- Purpose: one of two opposed pivots on which a plastic probe wedge tilts ±15° inside a fork.
- Datum: the fork arm's outer face, on the pivot axis.
- Fork arm: aluminium, 7.7 mm thick, with an M6 thread right through.
- Wedge: its side is 0.3 mm beyond the arm's inner face. It has a 5 mm hole, 5.5 mm deep.
- The pivot must lock in the arm and leave the wedge free. It is removed whenever a wedge is changed.
- The axis runs 7 mm above the steel being scanned. The head may stand out up to 10 mm.
- Load: 100 N across the pin, when a probe catches sideways and tilts to its stop.
- Always under running water, with no seal and no grease.
- 240 a year.

The screw has two jobs along its length: a thread that locks in the arm and a plain pin that the wedge turns on.

The M6 part is 7.7 mm long, exactly the arm's thickness, so the head tightens on the outer face and the thread ends flush inside. A 1.5 mm relief under the head lets it seat fully.

The pin is 4.9 mm across, 0.1 mm less than its hole, and 4.5 mm long. It crosses the 0.3 mm gap and enters the wedge by 4.2 mm, short of the hole's bottom, so it can't squeeze the wedge. At 100 N the plastic sees about 5 MPa, and the pin bends to 100 × 2.4/11.6 = 21 MPa.

The head is 10 mm across. With the axis 7 mm up, that leaves 2 mm over the steel. It is 5 mm thick and has a 6 mm boss on its end. Smooth and round, they give no tool a hold to tighten the screw until it locks, or to undo it for a change of wedge. So a 4 mm hexagon socket goes in 4 mm deep from the boss's end, which leaves 3 mm of steel down to the head's seat. Its corners are 4.6 mm apart, so the boss keeps a wall of 0.7 mm round them.

It lives in water, so it is turned from 303 stainless and passivated.

The model, in FreeCAD:

```python
"""Pivot screw."""

import math

import FreeCAD as App
import Part
from FreeCAD import Vector

RELIEF, RELIEF_D = 1.5, 4.6  # behind an M6 thread
YOKE_W = 46
WEDGE_W = 30
WEDGE_GAP = 0.3
PIVOT_PIN = 4.9
PIVOT_PIN_L = 4.5
PIVOT_HEAD_D = 10
PIVOT_HEAD = 5
PIVOT_SOCKET, PIVOT_SOCKET_DEPTH = 4, 4  # hexagon across flats, and its depth from the boss's end
PIVOT_THREAD = (YOKE_W - WEDGE_W) / 2 - WEDGE_GAP

# half section as (radius, z), from the boss's end down to the pin's tip
profile = [
    (0, PIVOT_HEAD + 2),
    (6 / 2, PIVOT_HEAD + 2),
    (6 / 2, PIVOT_HEAD),
    (PIVOT_HEAD_D / 2 - 0.5, PIVOT_HEAD),
    (PIVOT_HEAD_D / 2, PIVOT_HEAD - 0.5),
    (PIVOT_HEAD_D / 2, 0.5),
    (PIVOT_HEAD_D / 2 - 0.5, 0),
    (RELIEF_D / 2, 0),
    (RELIEF_D / 2, -RELIEF),
    (6 / 2, -RELIEF),
    (6 / 2, -PIVOT_THREAD + (6 - PIVOT_PIN) / 2),
    (PIVOT_PIN / 2, -PIVOT_THREAD),
    (PIVOT_PIN / 2, -PIVOT_THREAD - PIVOT_PIN_L + 0.4),
    (PIVOT_PIN / 2 - 0.4, -PIVOT_THREAD - PIVOT_PIN_L),
    (0, -PIVOT_THREAD - PIVOT_PIN_L),
]
points = [Vector(r, 0, z) for r, z in profile]
screw = Part.Face(Part.makePolygon(points + points[:1])).revolve(Vector(0, 0, 0), Vector(0, 0, 1), 360)

# the key's socket
corner = PIVOT_SOCKET / 2 / math.cos(math.radians(30))
hexagon = [
    Vector(corner * math.cos(math.radians(60 * i)), corner * math.sin(math.radians(60 * i)), PIVOT_HEAD + 2)
    for i in range(6)
]
socket = Part.Face(Part.makePolygon(hexagon + hexagon[:1])).extrude(Vector(0, 0, -PIVOT_SOCKET_DEPTH))

result = screw.cut(socket)
Part.show(result)
```
